Three of these, one on each jaw of a robot's pneumatic gripper, hold a turned steel piece by a journal of 43 to 46 mm, wet with coolant, against a 160 N pull along its axis; the gripper closes with 2,400 N in all. Each jaw is 12 wide and 27 long, its inner end stands 23 mm from the gripper's axis when shut and opens 4 mm, and from that end M4 threads lie at 13 and 22 mm, each with a 6 mm centring sleeve standing 2 mm proud. Above the jaw's top the journal runs up to 22.5 mm, followed by a groove 4 wide and 1.5 deep and then a larger diameter. That makes 900 a year.

Friction on wet steel, at 0.1, gives 240 N against the 160 asked. That is enough, but oil varies, so a lip adds a positive hold. It is 3 mm high, stands 1.2 mm proud and hooks into the groove. With the jaws open it clears a 46 mm journal by 0.8 mm a side.

The finger is an L milled from C45 flat bar, then hardened against wear and nickel plated against coolant. Its gripping face is smooth, to spare finished work, and stands 2 mm inside the jaw's end, so the fingers shut to 42 mm, 1 mm less than the smallest journal. The post ends 26 mm up, below the larger diameter.

A third of the force, 800 N at the top of the face, bends the post where the relieved corner leaves 6.3 mm: 800 × 10.7 / (12 × 6.3² / 6) = 108 MPa. The 10 mm foot has seats for both sleeves, which take the side load, and sinks the screw heads flush.

The model, in FreeCAD:

```python
"""Lower finger."""

import FreeCAD as App
import Part
from FreeCAD import Vector

CLEARANCE = 4.5
COUNTERBORE = 8
JAW_W, JAW_LENGTH = 12, 27
JAW_SCREWS = [(13, 0), (22, 0)]
JAW_SLEEVE = (6, 4)  # centres a finger at each screw
FOOT, BACK, FACE, R, RELIEF, HEADS = 10, -2, 5.5, 3.5, 1.2, 5.8
HEIGHT, LIP, LIP_H = 26, 1.2, 3
CHAMFER = 1
LIP_ROOT = HEIGHT - LIP_H


def finger_outline():
    """A foot and a post; the corner between them is relieved by a round that cuts into both. The work is gripped on the post's other side."""
    back = BACK - LIP
    points = [
        (BACK, 0),
        (JAW_LENGTH, 0),
        (JAW_LENGTH, FOOT),
        (FACE, FOOT),
        (FACE, HEIGHT - CHAMFER),
        (FACE - CHAMFER, HEIGHT),
        (back + CHAMFER, HEIGHT),
        (back, HEIGHT - CHAMFER),
        (back, LIP_ROOT),
        (BACK, LIP_ROOT),
    ]
    points.append(points[0])
    return Part.Face(Part.makePolygon([Vector(x, -JAW_W / 2, z) for x, z in points]))


def bore(d, bottom, top, at):
    return Part.makeCylinder(d / 2, top - bottom, Vector(at[0], at[1], bottom))


def finger():
    part = finger_outline().extrude(Vector(0, JAW_W, 0))
    cutters = [
        Part.makeCylinder(
            R,
            JAW_W + 2,
            Vector(FACE + R - RELIEF, -JAW_W / 2 - 1, FOOT + R - RELIEF),
            Vector(0, 1, 0),
        )
    ]
    for at in JAW_SCREWS:
        # screw hole, seat of the sleeve, screw head
        hole = bore(CLEARANCE, -1, FOOT + 1, at)
        seat = bore(JAW_SLEEVE[0], -1, JAW_SLEEVE[1] / 2 + 0.1, at)
        head = bore(COUNTERBORE - 0.5, HEADS, FOOT + 1, at)
        cutters += [hole, seat, head]
    for cutter in cutters:
        part = part.cut(cutter)
    return part.removeSplitter()


result = finger()
Part.show(result)
```
